A miniature outrunner needs a ring that holds its magnets and closes their magnetic circuit. Heights run up from the ring's lower edge.

Twelve flat magnets, 2.1 mm wide, 2.6 mm high and 0.4 mm thick, stand evenly round the stator with alternate poles inward. The stator is 10 mm across, and the gap to the middle of each magnet must be 0.15 mm. Above the magnets, at 2.6 mm, comes the rotor's cap. It has a locating spigot 11.57 mm across and 0.4 mm high, and its rim is 12.4 mm across; the ring must not stand out beyond that rim.

The rotor turns at 89,000 rpm unloaded at 3.8 V. Magnets must be equally spaced without a fixture, since a poor pitch unbalances the rotor. We need 12,000 rings a year, and they must not rust in damp grass.

The ring must conduct flux, so it is steel, and a free-cutting grade suits turning from tube. The outside is 12.4 mm with its paint, the full width allowed, because every tenth helps to carry flux.

The bore is 11 mm. Twelve broached grooves, 2.15 mm wide, put the magnets at their pitch, and the ribs between them do the spacing. Their flat floors lie 5.58 mm from the axis: 5 for the stator, 0.15 gap, 0.4 magnet and 0.03 adhesive. At a groove's corners 0.50 mm of steel remains, which is the narrowest place for the flux.

The ring is 3 mm high. The top 0.4 mm is bored to 11.6 mm for the cap's spigot. That is wider than the grooves' corners, so the broach runs out freely. At 89,000 rpm the ring's own mass gives about 7,850 x 58² = 26 MPa, which is little for steel. The outside and the lower edge are painted against rust. The steel is turned to 12.36 mm to leave room for this: on steel of 12.4 mm, 0.02 mm of paint would make the ring 12.44 mm across, which is beyond the cap's rim. The paint's room costs 0.02 mm of steel at the grooves' corners. The bore is left bare for the adhesive, and the ribs would rust there, so once the magnets are in, a thin film of the same adhesive is brushed over the ribs. The ribs stand 0.5 mm from the stator, which leaves room for it. The top edge lies open between the cap's spokes, and gets the same film there.

The model, in build123d:

```python
"""Flux ring. The ribs between its grooves space the magnets, which are pushed up against the cap."""

from build123d import *

LEAD_IN = 0.1
STATOR_D = 10
GLUE = 0.03
PAINT = 0.02  # the steel is turned this much smaller all round, so that the painted ring keeps within the cap's rim
MAGNETS, MAGNET_W, MAGNET_H, MAGNET_T, MAGNET_PLAY, AIR_GAP = 12, 2.1, 2.6, 0.4, 0.05, 0.15
BELL_D, RING_BORE, SPIGOT_D, SPIGOT_H = 12.4, 11, 11.6, 0.4  # 0.5 of steel stays behind the magnets' grooves, to carry their flux
RING_H = MAGNET_H + SPIGOT_H


def rounded(points, radius):
    """A polygon with all its corners rounded."""
    with BuildSketch() as shape:
        with BuildLine():
            Polyline(*points, close=True)
        make_face()
        if radius:
            fillet(shape.vertices(), radius)
    face = shape.face()
    return face if face.normal_at().Z > 0 else -face


def turned(profile):
    """A solid of revolution about z, from points (radius, z)."""
    with BuildPart() as solid:
        with BuildSketch(Plane.XZ):
            add(rounded(profile, 0))
        revolve(axis=Axis.Z)
    return solid.part


def magnet_grooves():
    """The section of the broach that cuts a groove for each magnet."""
    floor, half = STATOR_D / 2 + AIR_GAP + MAGNET_T + GLUE, (MAGNET_W + MAGNET_PLAY) / 2
    groove = [(STATOR_D / 2, -half), (floor, -half), (floor, half), (STATOR_D / 2, half)]
    return [tuple(Vector(point).rotate(Axis.Z, k * 360 / MAGNETS))[:2] for k in range(MAGNETS) for point in groove]


bore, seat, outside = RING_BORE / 2, SPIGOT_D / 2, BELL_D / 2 - PAINT
with BuildPart() as flux:
    add(turned([(bore, 0), (outside, 0), (outside, RING_H), (seat + LEAD_IN, RING_H), (seat, RING_H - LEAD_IN), (seat, MAGNET_H), (bore, MAGNET_H)]))
    extrude(rounded(magnet_grooves(), 0), amount=MAGNET_H, mode=Mode.SUBTRACT)

result = flux.part
```
